Seen from behind, an office chair's plastic back support is an open web of ribs that needs closing, on 50,000 chairs a year. Its rear edges lie on an upright cylinder of 620 mm radius; taking the centreline and the loin level as datum, a stem 136 mm wide rises from 239 mm below and forks into two branches that end 233 mm out and 108 mm up. Six M6 screws with thread lock and 12 mm washers go through to the back frame, which must take a 450 N push rearward at 150 up, and seat on bosses sunk below the rear edges: 30 mm deep at 53 out and 141 down, 22 at 211 out and 5 down, 20 at 211 out and 83 up, on both sides, while four bolts behind the panel, 15 mm either side at 100 and 218 down, must stay within reach of a 5 mm hex key.

Apart from the floors under its screws, the panel carries no planned load, so it is a thin moulding in PP-GF30, 2.5 mm thick, curved to lie on the ribs' rear edges.

The six frame screws hold it too, so it needs no clips of its own. At each one a well, 14 mm inside, reaches down to the boss; its 2.5 mm floor is clamped under the washer, and the screw head disappears inside. So the floors carry what holds the back frame. The 450 N push tips the frame about the top screws and pulls at most 450 × 67 / 88 = 343 N on the pair at 5 down: 171 N each, or 2.5 MPa over the 69 mm² under a washer. Tightening presses far harder: at 3 N m an M6 screw clamps with about 3 / (0.2 × 0.006) = 2500 N, or 36 MPa, which PP-GF30 bears, but the 9 N m usual in steel would give 109 MPa and crush the floors. So the screws get 3 N m at most. The plastic creeps under the clamp, though, so the screws lose some of their grip and rely on their thread lock. The wells taper by 1 degree to leave the mould.

Four 8 mm holes let the key through to the hidden bolts, so they can be tightened with the panel on. The outline follows the support's edge to within 1.5 mm, and its outer edge is rounded by 1.5 mm.

The lower end runs 98 mm past the last screws with nothing to hold it down. It may warp there, so the first mouldings need a look.

CAD program (FreeCAD, mm):

```python
"""Cover for the back support, here called the spine.

x = 0 is the centreline and z = 0 the loin level; y runs rearward from the front of the back's mesh, 80 mm ahead of the ribs' rear edges at the centreline.
"""

import math
import FreeCAD as App
import Part
from FreeCAD import Vector

DRAFT = 1
CLEAR_M6 = 7.5
BACK_BOW = 1250
BACK_HOLLOW = 1100
MESH_T = 1
BACK_T = 25
FRAME_SCREWS = [(side * x, z) for side in (-1, 1) for x, z in ((53, -141), (211, -5), (211, 83))]
SPINE_OUTLINE = [(68, -239, 8), (68, -32, 12), (187, 21, 14), (192, -25, 10), (231, -25, 14), (233, 108, 14), (190, 108, 10), (177, 51, 32), (59, 22, 60)]
SPINE_REAR_Y = 80
SPINE_REAR_R = 620
COVER_T = 2.5
BAR_ROWS = (-218, -100)
SPACER_L = 17
WELL_D = 14
KEY_HOLE_D = 8
BAR_SEAT = 61
BAR_BOLTS = [(x, z) for x in (-15, 15) for z in BAR_ROWS]


def tan(degrees):
    return math.tan(math.radians(degrees))


def outline(corners, y, inset=0):
    """A wire at y from anticlockwise corners (x, z, radius), moved inward by inset."""
    arcs = []
    for a, b, c in zip(corners[-1:] + corners[:-1], corners, corners[1:] + corners[:1]):
        before = Vector(b[0] - a[0], b[1] - a[1], 0).normalize()
        after = Vector(c[0] - b[0], c[1] - b[1], 0).normalize()
        radius = math.copysign(b[2], before.cross(after).z)  # negative in a hollow corner
        n1 = Vector(-before.y, before.x, 0)
        n2 = Vector(-after.y, after.x, 0)
        centre = Vector(b[0], b[1], 0) + (n1 + n2) * (radius / (1 + n1.dot(n2)))
        points = [centre + n * (inset - radius) for n in (n1, (n1 + n2).normalize(), n2)]
        arcs.append([Vector(p.x, y, p.y) for p in points])

    edges = []
    last = arcs[-1][2]
    for start, middle, end in arcs:
        edges.append(Part.LineSegment(last, start).toShape())
        edges.append(Part.Arc(start, middle, end).toShape())
        last = end
    return Part.Wire(edges)


def both_sides(right):
    """The corners of the right half, from the bottom up, with their mirror images."""
    return right + [(-x, z, r) for x, z, r in right][::-1]


def peg(x, y, z, d, length, taper=0):
    """A round boss or hole that rises rearward from a point."""
    base, rearward = Vector(x, y, z), Vector(0, 1, 0)
    if taper == 0:
        return Part.makeCylinder(d / 2, length, base, rearward)
    return Part.makeCone(d / 2, d / 2 - length * tan(taper), length, base, rearward)


def back_y(x, z, depth):
    reach = BACK_HOLLOW + BACK_BOW - math.sqrt((BACK_BOW - depth) ** 2 - z * z)
    return math.sqrt(reach ** 2 - x * x) - BACK_HOLLOW


def drafted(corners, inset=0, lean=DRAFT):
    """An outline run from front to rear; it has its size at y = 30 and widens rearward by lean."""
    ends = [outline(corners, y, inset - (y - 30) * tan(lean)) for y in (-45, 105)]
    return Part.makeLoft(ends, True, True)


def arched(y, radius):
    """All in front of an upright cylinder whose rearmost line is at y."""
    return Part.makeCylinder(radius, 800, Vector(0, y - radius, -400))


def frame_seat(x, z):
    """The depth y at which the spine bears on the back frame at a screw."""
    return round(back_y(x, z, BACK_T - MESH_T) - 0.5, 1)


def spine_seat(x, z):
    """Where the cover's well bears on the spine's boss."""
    return frame_seat(x, z) + SPACER_L


# Closes the spine's ribs; the frame's screws pass through its wells, and a key reaches the four hidden bolts through its 8 mm holes
floors = [(x, spine_seat(x, z), z) for x, z in FRAME_SCREWS]

part = drafted(both_sides(SPINE_OUTLINE), -0.3, -DRAFT).cut(arched(SPINE_REAR_Y, SPINE_REAR_R))
for x, y, z in floors:
    part = part.fuse(peg(x, y, z, WELL_D + 4, 45, -DRAFT))
part = part.common(arched(SPINE_REAR_Y + COVER_T, SPINE_REAR_R + COVER_T))

# The rear face is the largest
rear = max(part.Faces, key=lambda f: f.Area)
part = part.makeFillet(1.5, rear.Edges)

for x, y, z in floors:
    part = part.cut(peg(x, y + COVER_T, z, WELL_D, 45, -DRAFT))
    part = part.cut(peg(x, y, z, CLEAR_M6, COVER_T))
for x, z in BAR_BOLTS:
    part = part.cut(peg(x, BAR_SEAT, z, KEY_HOLE_D, 30))

result = part
Part.show(result)
```
